The floor of a lift-out rack for 24 blood tubes is to be designed, 300 a year. From the rack's axis: the tubes, 12.6 mm across with round ends, stand evenly on a radius of 77.5 and weigh up to 15 g each. The disc drops over a hub of 29.8 mm and rests on a flange 70 mm across. A 5 mm pin at radius 27, in line with a tube and opposite one of the posts, turns it. Three posts, 10 mm across with M3 threads, stand on it at radius 56, 120 degrees apart. Fixed screw heads pass 2 mm below its underside, and a pipe leaves room only to radius 88. In a jam the pin may press with 330 N. Spilled blood and disinfectant reach it.

Acetal sheet, 4 mm thick, resists blood, detergent and quaternary ammonium disinfectants, and slides easily over the hub. Bleach, which is common on spilled blood, and peracetic acid attack it, so the instructions must rule them out for the rack. At this volume the disc is routed, which needs no mould.

It is 173 mm across, leaving 4.5 mm of material outside the seats. Each seat is a plain 9 mm hole. The round tube end centres itself on the rim and sinks 1.9 mm, so it stays 2.1 mm above the underside.

The centre hole is 30 mm, 0.2 over the hub. The pin hole is 5.1 mm with a 0.5 mm lead-in below, where the pin enters. Behind that lead-in, 330 N on 5 x 3.5 mm press with 19 MPa.

The three M3 screws enter from below in countersinks, so nothing hangs down toward the fixed screw heads. The lead-in is on the same side, so the sheet is routed underside up.

The model, in FreeCAD:

```python
"""Bottom disc."""

import FreeCAD as App
import Part
from FreeCAD import Vector
from math import cos, radians, sin

CLEAR = {3: 3.4, 4: 4.5, 5: 5.5}
SINK = (6.72 - CLEAR[3]) / 2  # countersink for ISO 10642 M3


def polar(r, angle):
    return Vector(r * cos(radians(angle)), r * sin(radians(angle)), 0)


PLACES = 24
TUBE_R = 77.5
OPENED = 5
STEP = 360 / PLACES
HOME = 180 + (OPENED + 1) * STEP
DISC_D = 173
DISC_T = 4
SEAT_D = 9
POSTS = [polar(56, a) for a in (90, 210, 330)]
HUB_D = 30
HOME_R = 27
HOME_D = 5


def hole(shape, origin, d, depth, lead=0):
    """A hole up from origin, with a lead-in at its mouth."""
    shape = shape.cut(Part.makeCylinder(d / 2, depth, origin))
    if lead:
        shape = shape.cut(Part.makeCone(d / 2 + lead, d / 2, lead, origin))
    return shape


def disc(tube_hole):
    shape = Part.makeCylinder(DISC_D / 2, DISC_T)
    for i in range(PLACES):
        shape = hole(shape, polar(TUBE_R, i * STEP), tube_hole, DISC_T)
    return shape


def countersink(shape, origin):
    return hole(shape, origin, CLEAR[3], DISC_T, SINK)


p = disc(SEAT_D)
p = hole(p, Vector(0, 0, 0), HUB_D, DISC_T)
p = hole(p, polar(HOME_R, HOME), HOME_D + 0.1, DISC_T, 0.5)
for post in POSTS:
    p = countersink(p, post)

result = p
Part.show(result)
```
